We need a 5-inch class propeller that turns anticlockwise seen from above and lifts 14 N at 30,000 rpm, from a motor that gives 0.2 N m at peak. It seats on a flat motor cap 12.6 mm across, round a 5 mm shaft that stands 14 mm above that face. A lock nut 5.8 mm high, with an 11.5 mm flange, clamps it from above and must engage fully. The next rotor's axis is 137.7 mm away and carries a propeller of the same size. Blades will hit grass and twigs, and pilots treat them as consumables. Each craft uses two of this hand, so 4,000 a year are needed for new machines.

Twisted blades that are often replaced should come from a mould. Polycarbonate bends on a strike where a stiffer, brittle plastic would snap.

Three blades span 130 mm, leaving 7.7 mm to the neighbouring disc. The blade angle falls to 16 degrees at the tip, giving about 4 inches of pitch at three-quarters radius. Chord peaks at 13.4 mm and narrows outward.

Outside 22 mm radius a blade weighs about 0.55 g, centred near 40 mm, so at 30,000 rpm it pulls with about 215 N. The section there is about 16 mm², which gives 13 MPa. Lift bending comes on top, and a spin test must prove the sum. Thickness falls from 3.6 mm at the root to 1.1 mm at the tip, which is kept that thick so that the melt reaches it.

The hub is 7 mm high, so the nut still leaves 1.2 mm of shaft showing. Its bore is 5.05 mm at the seat. Three wells, 0.6 mm deep, lie underneath: one sinks the gate mark below the seating face, and the others keep the balance.

CAD program (FreeCAD, mm):

```python
"""Propeller CCW."""

import FreeCAD as App
import Part
from FreeCAD import Vector
from math import cos, radians, sin, sqrt, tan

PROP_D, HUB_D, HUB_H, HUB_BORE, BLADES, TIP_R = 130, 12.5, 7, 5.05, 3, 4
AEROFOIL, TRAILING_EDGE = [(0, 0), (0.02, 0.5), (0.1, 0.86), (0.3, 1), (0.6, 0.9), (0.85, 0.62), (1, 0)], 0.3  # share of the chord, share of the thickness
BLADE_ROOT = [(4.2, 8, 18, 3.6, 0.4, 4.2), (13, 9.4, 24, 2.6, 1.1, 5), (22, 13.4, 23.5, 1.5, 1.9, 5.6)]
BLADE_SPAN = [BLADE_ROOT[-1], (44, 10.8, 19, 1.15, 1.3, 6.3), (66, 6.2, 16, 1.1, 0, 6.4)]  # the tips are as thin as the melt fills
CAMBER = 0.035
GATE_R, GATE_WELL_D, GATE_WELL_H = 4.4, 2.6, 0.6  # one well under the hub sinks the gate's vestige, and two more keep the balance
DRAFT = 1


def blade_line(station, hand, along, lift=0):
    """A point of a blade section: along runs from the leading edge (0) to the trailing edge (1); lift is taken from the camber line."""
    r, chord, angle, _, ahead, z = station
    s, arch = chord * (0.5 - along), 4 * CAMBER * chord * along * (1 - along)
    return Vector(r, hand * (ahead + s * cos(radians(angle))), z + s * sin(radians(angle)) + arch + lift)


def blade_section(station, hand):
    upper, lower = ([blade_line(station, hand, t, way * (TRAILING_EDGE * t ** 4 + station[3] * full) / 2) for t, full in AEROFOIL] for way in (1, -1))
    spline = Part.BSplineCurve()
    spline.interpolate(upper[::-1] + lower[1:])
    return Part.Wire([spline.toShape(), Part.LineSegment(lower[-1], upper[-1]).toShape()])


def blade(hand):
    root, span = (
        Part.makeLoft([blade_section(station, hand) for station in stations], True, False, False, 8)
        for stations in (BLADE_ROOT, BLADE_SPAN)
    )
    x, y = PROP_D / 2 - TIP_R, hand * 0.2
    start, half = x + 1.2, sqrt(TIP_R ** 2 - 1.2 ** 2)
    arc = Part.Arc(Vector(start, y + half, 0), Vector(x + TIP_R, y, 0), Vector(start, y - half, 0))
    sides = Part.makePolygon([
        Vector(start, y - half, 0),
        Vector(start, y - 10, 0),
        Vector(x + 10, y - 10, 0),
        Vector(x + 10, y + 10, 0),
        Vector(start, y + 10, 0),
        Vector(start, y + half, 0),
    ])
    tip = Part.Face(Part.Wire([arc.toShape()] + sides.Edges)).extrude(Vector(0, 0, 12))
    return root.fuse(span).cut(tip)


def polar(shape):
    """Copies of a shape about z, one for each blade."""
    return [shape.rotated(Vector(0, 0, 0), Vector(0, 0, 1), i * 360 / BLADES) for i in range(BLADES)]


hand = 1

waist = HUB_D - HUB_H * tan(radians(DRAFT))
hub = Part.makeCone(waist / 2, HUB_D / 2, HUB_H / 2)
hub = hub.fuse(Part.makeCone(HUB_D / 2, waist / 2, HUB_H / 2, Vector(0, 0, HUB_H / 2)))
hub = hub.cut(Part.makeCone(HUB_BORE / 2, (HUB_BORE + 0.15) / 2, HUB_H))

part = hub.multiFuse(polar(blade(hand)))

well_top = GATE_WELL_D / 2 - GATE_WELL_H * tan(radians(5 * DRAFT))
well = Part.makeCone(GATE_WELL_D / 2, well_top, GATE_WELL_H, Vector(-GATE_R, 0, 0))
for gate_well in polar(well):
    part = part.cut(gate_well)

result = part.removeSplitter()
Part.show(result)
```
